A cargo drone's fuel tank rests on three cross members between the frame's two bottom rails, and this is the inner one. The rails are welded 6061 aluminium box, with their inner faces 367.5 mm either side of the middle. The tank is 610 mm wide and straddles the member with a groove 26 mm wide and 3 mm deep. A strap over the tank is drawn down by an M6 screw at 315 mm either side of the middle, into the member's top. Full, the tank weighs 77 kg; a hard landing is 4 g, so this member's third comes to 1 kN. Fuel, rain and dust reach it, and 50 mm of height is free. We need 80 a year.

I use 25 × 25 × 2.5 mm box tube in 6061-T6: it welds to the rails, and its width enters the 26 mm groove with 1 mm to spare. Sawn square to 735 mm, it just fills the space between them.

With 500 N at each end, the moment in the middle is 500 × (367.5 - 152.5) = 108 N m. The section's modulus is about 1,350 mm³, so it sees 80 MPa, and it does so far from the welds, where the metal is still hard.

The only other work is two 9.1 mm holes for M6 rivet nuts, 315 mm from the middle. They go through the top wall alone and lie near the ends, where the bending is small. They are drilled after welding, so that the seams can't shift them.

The model, in FreeCAD:

```python
"""Tank beam. It runs along x from its end at x = 0, so its middle is at x = 367.5; z is up, from half its height."""

import FreeCAD as App
import Part
from FreeCAD import Vector

RAIL_TUBE = (25, 25, 2.5)
RAIL = RAIL_TUBE[0]
SIDE_Y = 380
INNER_Y = SIDE_Y - RAIL / 2
STRAP_BOLT_Y = 315
NUT_HOLE = {4: 6.1, 6: 9.1}  # the frame's are drilled after welding
ACROSS = 2 * INNER_Y


def from_side(ys):
    return [INNER_Y + y for y in ys]


def both(value):
    return (-value, value)


def rounded_bar(length, w, h, radius):
    """A bar along x, centred on the axis, with its four long edges rounded."""
    bar = Part.makeBox(length, w, h, Vector(0, -w / 2, -h / 2))
    long_edges = [e for e in bar.Edges if e.BoundBox.XLength > length / 2]
    return bar.makeFillet(radius, long_edges)


w, h, wall = RAIL_TUBE
piece = rounded_bar(ACROSS, w, h, 2 * wall).cut(rounded_bar(ACROSS, w - 2 * wall, h - 2 * wall, wall))

# Nut holes, through the top wall only
for x in from_side(both(STRAP_BOLT_Y)):
    piece = piece.cut(Part.makeCylinder(NUT_HOLE[6] / 2, wall + 2, Vector(x, 0, h / 2 + 1), Vector(0, 0, -1)))

result = piece
Part.show(result)
```
